- Closes the window through which a robot's backup cell is changed, in an upright 5 mm steel connector plate.
- Datum: the window's centre. The window is 60 mm wide and 22 mm high.
- The plate has four M4 threads at ±18 mm across and ±17 mm up and down.
- A flat rubber gasket lies between; it is 1 mm thick and should be squeezed to 0.8 mm.
- Room on the plate: a connector's lever 38 mm to one side, a screw head 39 mm to the other, a gas fitting 28 mm above.
- Welding shop: dust, spatter, splashes, IP54. No load but the gasket's.
- Taken off by hand tools every few years.
- 400 a year.

This is a lid that only has to stay flat on its gasket, so a plain plate will do. I cut it by laser from 3 mm aluminium 5052, tumble the edges, because hands touch it, and paint it.

At 74 × 46 mm it covers the window by 7 mm at the ends and 12 mm above and below, and still clears the lever and the fittings. The four 4.5 mm holes stand over the plate's threads. Each leaves 3.75 mm of land to the window and the same to the outer edge, so the gasket seals on both sides of the screw. The ends reach 19 mm past the screws, and I choose 3 mm so that they press the rubber there instead of lifting. The corners have a 5 mm radius.

The part in FreeCAD (millimetres):

```python
"""Battery cover."""

import FreeCAD as App
import Part
from FreeCAD import Vector

CLEAR = {3: 3.4, 4: 4.5, 5: 5.5, 6: 6.6, 8: 9, 10: 11, 12: 13.5, 14: 15.5}  # clearance holes


def grid_of(first, second, centre=(0, 0)):
    return [(centre[0] + a, centre[1] + b) for a in first for b in second]


def slab(x0, x1, y0, y1, radius, thickness):
    """A plate on the XY plane with its upright edges rounded."""
    box = Part.makeBox(x1 - x0, y1 - y0, thickness, Vector(x0, y0, 0))
    upright = [e for e in box.Edges if e.BoundBox.ZLength > thickness / 2]
    return box.makeFillet(radius, upright)


CELL_COVER = (-37, 37, -23, 23, 5)
CELL_COVER_SCREWS = grid_of((-18, 18), (-17, 17))
CELL_COVER_T = 3
thickness = CELL_COVER_T
holes = [(CLEAR[4], CELL_COVER_SCREWS)]

part = slab(*CELL_COVER, thickness)
for d, points in holes:
    part = part.cut([Part.makeCylinder(d / 2, thickness + 2, Vector(x, y, -1)) for x, y in points])

result = part
Part.show(result)
```
